Please design the head that joins a coolant pump to its motor and hangs both on a tank lid. Lid top is z = 0; outlet at 0°.

- Lid: 142 mm hole, four M6 on 160 mm at 45°.
- Ring stack below: 101 mm across, ends at z = −38, mouth 94.3 mm, O-ring groove −43 to −39. Three M8 studs at radius 54.7 (60°, 180°, 300°), tips at −15, each pulling 2.5 kN.
- 14 mm shaft: seal seat 25 × 6.6, top at −21; lip seal 24 × 7 from 0; bearing 40 × 12 from 22, thrust 480 N down; its retainer has three M4 on 70 mm at the stud angles.
- Motor: 112 mm socket landing at z = 25, four M5 on 130 mm at 45°.
- Outlet: G3/4, within 130 mm of the axis.

Emulsion, 60 °C, 9.8 bar. Leakage past either seal returns to the tank. 6,000 a year.

The wet passage, the drain and a dry gap under the bearing lie above one another around the shaft, so this is a sand casting in grey iron with three cored rooms. The outer faces of flange, rim and lugs have 1.1° of draft toward the parting plane.

A 94.2 mm spigot, 8 mm long, enters the stack's mouth and passes the whole O-ring groove. From there a curved duct with 4.5 mm walls climbs to the port at x = 115, z = 28.

Seal leakage drops into a room under the flange that opens on two sides. Above the lip seal an open lantern drains through two 6 mm holes, so coolant can't stand under the bearing.

The bearing's floor is a ledge from 34 to 40 mm: 349 mm², so 480 N is only 1.4 MPa. The body narrows to 44 mm radius above the stud lugs, which gives the nuts room. The motor register is 111.94 mm, a close fit because it centres the stator around the rotor. The lid slots are open, 8 mm wide.

The model, in build123d:

```python
"""Pump head."""

from math import copysign, cos, radians, sin, sqrt, tan
from build123d import *

STACK_Z = 52
MOUNT_Z = 225
STOP_Z = 169
STRAP_ANGLES = (60, 180, 300)
STACK_R = 50.5
PITCH = 27
RINGS = 5
SPIGOT_H = 8
SPIGOT_R = 47.1
LEAD_IN = 1.2  # depth of the 30 degree chamfers at the mouths of seats
STRAP_T = 2.5
FORK_W = 6.5
STRAP_X = STACK_R + 0.1
STUD_D = 7.2
STUD_X = STRAP_X + STRAP_T + sqrt(STUD_D**2 - FORK_W**2) / 2  # each stud is welded into the forked end of a flat strap that runs down the ring stack and clamps it to the head; in the fork it lies close to the line of pull
FLANGE_R, FLANGE_T, FLANGE_PCD, FLANGE_SLOT, RIM_R, RIM_H = 90, 5.5, 160, 8, 70, 4
HEAD_FOOT = STACK_Z + RINGS * PITCH - MOUNT_Z
COLLAR_R, WAIST_R, WAIST_Z, LUG_R, LUG_TOP, SPOT_D, SPOT_X = 53, 44, -25, 9, -26.8, 56, 72.8
MOTOR_SEAT, SILL, LANTERN_TOP, POST_HALF, DRAIN_X = 25, 7.5, 16, 26, (-36, 12)
SOCKET_R, REGISTER_H, LANTERN_R, WET_R, BOSS_R, BEARING_FLOOR = 56, 3, 62, 42, 28, 22
REGISTER_R = SOCKET_R - 0.03
NOSE_Z, NOSE_LEAD, WEEP_D, WEEP_PCD = HEAD_FOOT - SPIGOT_H, 2.5, 6, 114  # spigot for the top chamber; drains of the lantern
OUTLET_X, OUTLET_Z, OUTLET_AF, OUTLET_L = 115, 28, 39, 19
PORT_D = 26.44
PORT_DEPTH = 16.5
PORT_DRILL = (24.5, 19.5)
DUCT_WALL, PORT_CORE_R, SAND_DRAFT = 4.5, 11.2, 1.1
DUCT = [(31.5, -27, 90, 9.5, 16), (37, -10, 60, 8.5, 15), (52, 3, 33, 7, 14), (70, 12, 27, 6, 13),
        (86, 21.5, 22, 9.5, 13), (101, OUTLET_Z, 0, 10.5, 10.6)]  # x, z, climb, half height and half width inside
LOWER = (17, 24.4, 40, 12)
SEAL_SEAT, SEAL_HEAD, LIP_SEAL = (25, 6.6), (24, 28.4), (24, 7)  # EN 12756 and DIN 3760, 14 mm shaft
SEAL_FLOOR = STOP_Z + SEAL_HEAD[1] + SEAL_SEAT[1] - MOUNT_Z
SEAL_MOUTH = SEAL_FLOOR - 6
SHAFT_HOLE_D = 18
BEARING_HOLE_D = 34
CLAMP_PCD = 70
BOSS_TOP = BEARING_FLOOR + LOWER[3] - 0.1  # the retainer bears on the outer ring first
FOOT_PCD = 130
UP = (Align.CENTER, Align.CENTER, Align.MIN)


def polar(r, angle):
    return r * cos(radians(angle)), r * sin(radians(angle))


def circle_of(pcd, count, start=45):
    return [polar(pcd / 2, start + k * 360 / count) for k in range(count)]


CLAMP_HOLES = circle_of(CLAMP_PCD, 3, 60)
FOOT_HOLES = circle_of(FOOT_PCD, 4)
WEEP_HOLES = circle_of(WEEP_PCD, 2, 90)


def outline(points, plane=Plane.XZ):
    """A face through corners (u, v) or (u, v, radius)."""
    with BuildSketch() as sketch:
        Polygon(*[p[:2] for p in points], align=None)
        for u, v, radius in (p for p in points if len(p) == 3):
            fillet(sketch.vertices().sort_by_distance((u, v, 0))[0], radius)
    return plane * sketch.face()


def rod(d, z0, z1, at=((0, 0),), mode=Mode.ADD):
    with Locations(*[(x, y, z0) for x, y in at]):
        Cylinder(d / 2, z1 - z0, align=UP, mode=mode)


def bore(d, z0, z1, at=((0, 0),)):
    rod(d, z0, z1, at, Mode.SUBTRACT)


def lead_in(d, z, way, depth=LEAD_IN):
    """Chamfers the mouth at z of a bore that runs up (1) or down (-1) from it."""
    revolve(outline([(0, z), (d / 2 + depth * tan(radians(30)), z), (d / 2, z + way * depth), (0, z + way * depth)]), Axis.Z, mode=Mode.SUBTRACT)


def make_ring(inside, outside, height):
    with BuildPart() as ring:
        rod(outside, 0, height)
        bore(inside, 0, height)
    return ring.part


def duct(wall=0):
    """The curved way from the top chamber to the outlet."""
    rows = DUCT if wall else [(DUCT[0][0] - 1, HEAD_FOOT, *DUCT[0][2:]), *DUCT]
    with BuildPart() as way:
        for x, z, climb, high, wide in rows:
            with BuildSketch(Plane((x, 0, z), x_dir=(0, 1, 0), z_dir=(cos(radians(climb)), 0, sin(radians(climb))))):
                Ellipse(wide + wall, high + wall)
        loft()
    return way.part


def strap_lugs():
    with BuildSketch() as lugs:
        with PolarLocations(0, 3, STRAP_ANGLES[0]):
            add(outline([(34, -27), (SPOT_X - 0.5, 0, LUG_R), (34, 27)], Plane.XY))  # the flanks run into the waist, so the pattern draws
    return lugs.sketch


def retainer_lugs():
    with BuildSketch() as lugs:
        with PolarLocations(CLAMP_PCD / 2 - 5, 3, 60):
            SlotCenterToCenter(10, 12)
    return lugs.sketch


def gabled(shape, root, eaves):
    """A plate from root to eaves, whose outer face rises toward the parting plane XZ for draft."""
    half = shape.bounding_box().max.Y + 1
    ridge = eaves + copysign(half * tan(radians(SAND_DRAFT)), eaves - root)
    with BuildPart() as plate:
        extrude(outline([(-half, root), (half, root), (half, eaves), (0, ridge), (-half, eaves)], Plane.YZ), 2 * half, both=True)
        extrude(shape, FLANGE_R, both=True, mode=Mode.INTERSECT)
    return plate.part


def head_body():
    """The outside of the casting."""
    top, flange, rim = MOTOR_SEAT + REGISTER_H, Face(Wire.make_circle(FLANGE_R + 1)), Face(Wire.make_circle(RIM_R))
    with BuildPart() as body:
        add(gabled(flange, 0, FLANGE_T))
        revolve(outline([(0, 0), (FLANGE_R, 0), (FLANGE_R, FLANGE_T + 1.8, 3), (0, FLANGE_T + 1.8)]), Axis.Z, mode=Mode.INTERSECT)
        add(gabled(rim, 0, -RIM_H))
        revolve(outline([(0, HEAD_FOOT), (COLLAR_R, HEAD_FOOT), (COLLAR_R, WAIST_Z - 1, 2), (WAIST_R, WAIST_Z - 0.5, 2),
                         (WAIST_R, -RIM_H, 3), (RIM_R - 2, -RIM_H), (RIM_R - 2, 1), (RIM_R + 5, 1), (RIM_R + 5, FLANGE_T),
                         (RIM_R, FLANGE_T, 3), (RIM_R, MOTOR_SEAT), (REGISTER_R, MOTOR_SEAT), (REGISTER_R, top),
                         (REGISTER_R - 6, top), (REGISTER_R - 7, LANTERN_TOP + 5, 3), (BOSS_R + 1, LANTERN_TOP + 5, 3),
                         (BOSS_R, BOSS_TOP), (0, BOSS_TOP)]), Axis.Z)
        extrude(Pos(0, 0, BOSS_TOP) * retainer_lugs(), LANTERN_TOP - BOSS_TOP)
        rod(2 * SPIGOT_R, NOSE_Z, HEAD_FOOT)
        add(gabled(strap_lugs(), HEAD_FOOT, LUG_TOP + 1.5))
        add(duct(DUCT_WALL))
        with BuildPart():  # eight-sided outlet boss
            with BuildSketch(Plane.YZ.offset(OUTLET_X)):
                with Locations((0, OUTLET_Z)):
                    octagon = RegularPolygon(OUTLET_AF / 2, 8, major_radius=False)
                fillet(octagon.vertices(), 6)
            extrude(amount=-OUTLET_L - 4)
            with Locations((OUTLET_X, 0, OUTLET_Z)):
                Cone(OUTLET_AF / 2 + OUTLET_L, OUTLET_AF / 2 - 4, OUTLET_L + 4, rotation=(0, -90, 0), align=UP, mode=Mode.INTERSECT)
    return body.part


def head_rooms():
    """The three cored rooms: the wet way, the drain under the flange and the open lantern above it."""
    with BuildPart() as wet:
        revolve(outline([(0, NOSE_Z - 5), (WET_R, NOSE_Z - 5), (WET_R, WAIST_Z - 4.5, 3), (19, SEAL_FLOOR - 1, 2),
                         (17, SEAL_MOUTH, 1), (0, SEAL_MOUTH)]), Axis.Z)
        add(duct())
        with Locations(Pos(DUCT[-1][0] - 3, 0, OUTLET_Z) * Rot(0, 90, 0)):
            Cylinder(PORT_CORE_R, OUTLET_L + 5, align=UP)
    with BuildPart() as drain:
        revolve(outline([(0, SEAL_FLOOR + 4), (16, SEAL_FLOOR + 4), (WAIST_R, WAIST_Z), (COLLAR_R, WAIST_Z),
                         (COLLAR_R, -8), (WAIST_R - 2, -8), (30, -4), (0, -4)]), Axis.Z)
        with BuildSketch():
            Circle(WAIST_R - 5)
            with Locations((sum(DRAIN_X) / 2, 0)):
                Rectangle(DRAIN_X[1] - DRAIN_X[0], 2 * FLANGE_R)
        extrude(amount=HEAD_FOOT, mode=Mode.INTERSECT)
        add(duct(DUCT_WALL + 0.2), mode=Mode.SUBTRACT)
    with BuildPart() as lantern:
        revolve(outline([(0, SILL), (17, SILL, 1), (19, 1.5, 3), (LANTERN_R, 1.5, 3), (LANTERN_R, LANTERN_TOP, 2), (0, LANTERN_TOP)]), Axis.Z)
        with BuildSketch(Plane.XY.offset(SILL)):
            Circle(RIM_R + 2)
            for angle in (0, 90):
                Rectangle(2 * FLANGE_R, 2 * POST_HALF, rotation=angle, mode=Mode.SUBTRACT)
        extrude(amount=LANTERN_TOP - SILL)
        add(duct(DUCT_WALL + 0.2), mode=Mode.SUBTRACT)
    return [wet.part, drain.part, lantern.part]


with BuildPart() as head:
    add(head_body())
    for room in head_rooms():
        add(room, mode=Mode.SUBTRACT)
    revolve(outline([(SPIGOT_R - NOSE_LEAD * tan(radians(30)), NOSE_Z), (STACK_R, NOSE_Z), (SPIGOT_R, NOSE_Z + NOSE_LEAD)]), Axis.Z, mode=Mode.SUBTRACT)
    with Locations((0, 0, MOTOR_SEAT)):  # the motor seat runs out in the outlet neck
        add(make_ring(2 * REGISTER_R + 2, 2 * RIM_R + 2, REGISTER_H), mode=Mode.SUBTRACT)
    bore(SEAL_SEAT[0], HEAD_FOOT, SEAL_FLOOR)
    bore(SHAFT_HOLE_D, SEAL_FLOOR, 0)
    bore(LIP_SEAL[0], 0, LANTERN_TOP)
    bore(BEARING_HOLE_D, LANTERN_TOP, BEARING_FLOOR)
    bore(LOWER[2], BEARING_FLOOR, BOSS_TOP)
    lead_in(SEAL_SEAT[0], SEAL_MOUTH, 1)
    lead_in(LIP_SEAL[0], SILL, -1)
    lead_in(LOWER[2], BOSS_TOP, -1)
    bore(WEEP_D, -2 * RIM_H, SILL, WEEP_HOLES)
    with BuildSketch():  # tank bolt slots
        with PolarLocations(FLANGE_R, 4, 45):
            SlotCenterToCenter(2 * FLANGE_R - FLANGE_PCD, FLANGE_SLOT)
    extrude(amount=FLANGE_T + 2, mode=Mode.SUBTRACT)
    bore(SPOT_D, LUG_TOP, LUG_TOP + 6, [polar(SPOT_X, a) for a in STRAP_ANGLES])
    bore(9, HEAD_FOOT, LUG_TOP, [polar(STUD_X, a) for a in STRAP_ANGLES])
    bore(5, LANTERN_TOP, MOTOR_SEAT, FOOT_HOLES)
    bore(4, BOSS_TOP - 9.5, BOSS_TOP, CLAMP_HOLES)
    bore(3.3, BOSS_TOP - 12, BOSS_TOP, CLAMP_HOLES)
    with Locations(Pos(OUTLET_X, 0, OUTLET_Z) * Rot(0, -90, 0)):
        bore(PORT_D, 0, PORT_DEPTH)
        bore(PORT_DRILL[0], 0, PORT_DRILL[1])

result = head.part
```
